This cam rocks the lever that pushes a tool-change arm out and back, once per shaft turn. Datum: the plane beside the lever, z away from it. View from the gear's side, x right, y up; the shaft turns anticlockwise at 34 rpm.

- Lever pivot at (118, 109); the lever's hub there, Ø54, reaches to z 15 beside your part. Its roller, Ø22, is 114 from the pivot and reaches z 0 to 12.
- The lever rests at -119.7° from x, swings to -94.3° between 85 and 145° of shaft turn, and returns between 215 and 275°, smoothly. The roller must be driven both ways with up to 1.5 kN.
- Shaft Ø45, key 14 wide, which points along +x at 0° of shaft turn, with a Ø56 shoulder at z 26.
- A second cam is clamped against your part at z -32.
- A bevel wheel, bore 68, sits behind a 2 mm shim at z 26, with six M8 screws on Ø84. It brings in 138 N m.

Oil bath; 600 a year.

A closed groove drives the roller both ways without a return spring. From the lever's positions, the roller's centre runs between radii of 62 and 110 mm, so the disc is Ø260 and keeps 9 mm of wall outside the groove. Its rim clears the lever's hub by 3.6 mm, so it can't grow much. The groove is 0.08 wider than the roller and 14 deep, 2 more than the roller reaches. That leaves a 12 mm floor in a 26 mm disc. Modified-sine flanks start and end each swing without a jump in acceleration, and arcs about the shaft hold the rests.

The rolling contact needs a hard skin on a tough core, so the blank is forged in 31CrMoV9, turned, milled and nitrided, with bore and spigot ground afterwards.

A Ø66 hub reaches to z -32 as the second cam's seat. On the other side, a Ø67.97 spigot centres the wheel; it is hollowed to Ø60, so that the shaft's shoulder passes inside it. The six screw holes stay 5 mm clear of the groove.

CAD program (FreeCAD, mm):

```python
"""Face cam. The closed groove rocks the lift lever both ways. z = 0 is the grooved face."""

import math
import FreeCAD as App
import Part
from FreeCAD import Vector

POT_R = 310
HINGE_R = 287
HINGE_Y = 119
TILTED_Y = HINGE_Y + POT_R - HINGE_R
REACH = 270
STROKE = 115
ARM_Y = TILTED_Y + REACH
CAM_X = 50
CAM_Z = 150
CAM_W = 60
FACE_CAM_R, FACE_CAM_Y0, FACE_CAM_Y1, GROOVE_DEPTH = 130, 324, 350, 14
PIVOT_X, PIVOT_Z, LEVER_L, LEVER_SHORT, LEVER_BEND = 168, 259, 262, 114, 17
LIFT_ROLLER_D = 22
LEVER_HALF = math.degrees(math.asin(STROKE / 2 / LEVER_L))
FIT = 0.03
PINION_Y = 291
GEAR_BACK = 31
GEAR_WEB = 10
GEAR_SHIM = FACE_CAM_Y0 - PINION_Y - GEAR_BACK
GEAR_BORE = 68
LIFTS = [(85, 145, 1), (215, 275, -1)]  # cam angle from, to, and the share of the stroke
UP = Vector(0, 0, 1)


def polar(r, angle, about=(0, 0)):
    return about[0] + r * math.cos(math.radians(angle)), about[1] + r * math.sin(math.radians(angle))


def circle_of(r, count, start=0, z=0):
    return [Vector(*polar(r, start + 360 / count * k), z) for k in range(count)]


GEAR_SCREWS = circle_of(42, 6, 30, FACE_CAM_Y1 - (PINION_Y + GEAR_BACK - GEAR_WEB))


def bore(d, z0, z1, at=Vector(0, 0, 0)):
    """A round bore from z0 to z1 along the axis of a place."""
    return Part.makeCylinder(d / 2, z1 - z0, at + Vector(0, 0, z0))


def turned(points):
    """Revolves an outline of (diameter, z) about z."""
    corners = [Vector(d / 2, 0, z) for d, z in points]
    face = Part.Face(Part.makePolygon(corners + corners[:1]))
    return face.revolve(Vector(0, 0, 0), UP, 360)


def stepped(start, steps, lead=0.5):
    """A shaft from z = start through steps of (diameter, z where it ends), both ends chamfered."""
    points, z = [], start
    for d, end in steps:
        points, z = points + [(d, z), (d, end)], end
    first, last = steps[0][0], steps[-1][0]
    return turned([(0, start), (first - 2 * lead, start), (first, start + lead), *points[1:-1], (last, z - lead), (last - 2 * lead, z), (0, z)])


def modified_sine(t):
    t = min(max(t, 0), 1)
    if t > 0.5:
        return 1 - modified_sine(1 - t)
    if t < 1 / 8:
        return (math.pi * t - math.sin(4 * math.pi * t) / 4) / (4 + math.pi)
    return (2 + math.pi * t - 9 / 4 * math.sin((math.pi + 4 * math.pi * t) / 3)) / (4 + math.pi)


def rock(cam):
    """The lift lever's turn from park, at a cam angle."""
    return 2 * LEVER_HALF * sum(share * modified_sine((cam % 360 - a) / (b - a)) for a, b, share in LIFTS)


CAM_KEY_W = 14
CAM_BORE = 45
HUB_KEYWAY = 26.3


def hub_keyway():
    return Part.makeBox(HUB_KEYWAY, CAM_KEY_W, 2 * CAM_W, Vector(0, -CAM_KEY_W / 2, -CAM_W))  # keyed hub 45


def groove_centre(cam):
    """Where the lift roller lies on the face cam at a cam angle."""
    x, z = polar(LEVER_SHORT, rock(cam) - 90 - LEVER_HALF - LEVER_BEND, (PIVOT_X - CAM_X, PIVOT_Z - CAM_Z))
    return App.Rotation(UP, -cam).multVec(Vector(x, z, 0))


def groove_wall(cam, side):
    way = groove_centre(cam + 0.05) - groove_centre(cam - 0.05)
    way.normalize()
    return groove_centre(cam) + Vector(-way.y, way.x, 0) * (side * (LIFT_ROLLER_D / 2 + 0.04))


def lift_curve(a, b, side):
    curve = Part.BSplineCurve()
    curve.interpolate([groove_wall(c, side) for c in range(a, b + 1)])
    return curve.toShape()


def dwell_arc(a, b, side):
    return Part.Arc(*[groove_wall(c, side) for c in (a, (a + b) / 2, b)]).toShape()


def groove_side(side):
    """All that lies within one wall of the groove, to the groove's depth."""
    (out0, out1, _), (in0, in1, _) = LIFTS
    wire = Part.Wire([
        lift_curve(out0, out1, side),
        dwell_arc(out1, in0, side),
        lift_curve(in0, in1, side),
        dwell_arc(in1, out0 + 360, side),
    ])
    return Part.Face(wire).extrude(UP * GROOVE_DEPTH)


thick = FACE_CAM_Y1 - FACE_CAM_Y0
cam = stepped(FACE_CAM_Y1 - ARM_Y + CAM_W / 2, [(66, 0), (2 * FACE_CAM_R, thick), (GEAR_BORE - FIT, thick + GEAR_SHIM + 5)], 1)
cam = cam.cut(groove_side(1).cut(groove_side(-1)))
cam = cam.cut(bore(CAM_BORE, -40, 40))
cam = cam.cut(bore(60, thick, 40))
cam = cam.cut(hub_keyway())
for screw in GEAR_SCREWS:
    cam = cam.cut(bore(8, -40, 0, screw))

result = cam
Part.show(result)
```
